A glass code disc, 30 mm across with a 12 mm hole and 1 mm thick, has to turn with a motor shaft at up to 4500 rpm and be centred to 0.003 mm on the bore of its hub. The hub stops on the shaft's shoulder, which is the datum; the shaft beyond is 7.99 mm across and 9 mm long with a flat 0.5 mm deep from 3 mm on, the disc's near face lies at 12.5 mm, a 10 × 2.5 mm magnet sits on the axis facing a circuit board at 15.4 mm, and a 1.5 mm hexagon key can reach in at 5.5 mm height from two directions 90° apart. A fixed 16 mm hole surrounds the first 1.5 mm, a lamp keeps everything within 10.5 mm of the axis near the disc, the hub must come off in service, and 50,000 are wanted a year with little inertia.

True running matters most here. The hub is turned from 6061-T6 bar, which is light, with the bore and the disc's seat cut in one chucking.

- The body is 15 mm across, which clears the 16 mm hole and leaves a wall of 3.5 mm, enough for a 3 mm set screw.
- Two screws at 90° push the bore against one side of the shaft, so the 0.01 mm of play becomes a fixed offset of 0.005 mm. One bears on the flat, so the hub cannot creep round.
- The seat is 19 mm across and 1.5 mm thick, a glue ring about 3.5 mm wide that stays clear of the lamp.
- The spigot is 11.9 mm in the disc's 12 mm hole. That 0.05 mm a side lets the disc be shifted until its tracks run true, before the glue is cured.
- A pocket 10.1 mm across and 2.5 mm deep in the end takes the magnet, which rests on the rim of the bore.

The part in FreeCAD (millimetres):

```python
"""Disc hub."""

import math
import FreeCAD as App
import Part
from FreeCAD import Vector

GLUE = 0.05  # bond line
M3 = 3
KEY_ANGLE = -40
STUB_Z = 92
DISC_HOLE = 12
DISC_Z = 104.5
DISC_HUB_D, DISC_HUB_BORE, DISC_SEAT_D, DISC_SEAT_T, DISC_SPIGOT_H = 15, 8, 19, 1.5, 1.2
DISC_HUB_Z = STUB_Z  # on the shaft's shoulder, which sets the reading gap
TURN_MAGNET_D, TURN_MAGNET_T = 10, 2.5  # magnetised across, for the counter of turns
SET_SCREW_Z = 97.5
SET_SCREW_ANGLES = (KEY_ANGLE + 90, KEY_ANGLE + 180)


def polar(radius, degrees):
    """The point at a radius and an angle."""
    return (radius * math.cos(math.radians(degrees)), radius * math.sin(math.radians(degrees)))


def half_section(corners):
    """The section of a round piece, from corners (radius, z)."""
    points = [Vector(radius, 0, z) for radius, z in corners]
    return Part.Face(Part.makePolygon(points + points[:1]))


def disc_hub_profile():
    """Corners (radius, z) of the outside, from the front rearward."""
    seat, spigot = DISC_Z - DISC_HUB_Z, DISC_HOLE / 2 - GLUE
    end = seat + DISC_SPIGOT_H
    return [(DISC_HUB_D / 2, 0), (DISC_HUB_D / 2, seat - DISC_SEAT_T), (DISC_SEAT_D / 2, seat - DISC_SEAT_T), (DISC_SEAT_D / 2, seat), (spigot, seat), (spigot, end - 0.3), (spigot - 0.3, end)]


bore, pocket, outside = DISC_HUB_BORE / 2, TURN_MAGNET_D / 2 + GLUE, disc_hub_profile()
end = outside[-1][1]
section = half_section([(bore, 0.3), (bore + 0.3, 0), *outside, (pocket, end), (pocket, end - TURN_MAGNET_T), (bore, end - TURN_MAGNET_T)])
hub = section.revolve(Vector(0, 0, 0), Vector(0, 0, 1), 360)
for angle in SET_SCREW_ANGLES:
    hub = hub.cut(Part.makeCylinder(M3 / 2, DISC_HUB_D, Vector(0, 0, SET_SCREW_Z - DISC_HUB_Z), Vector(*polar(1, angle), 0)))

result = hub
Part.show(result)
```
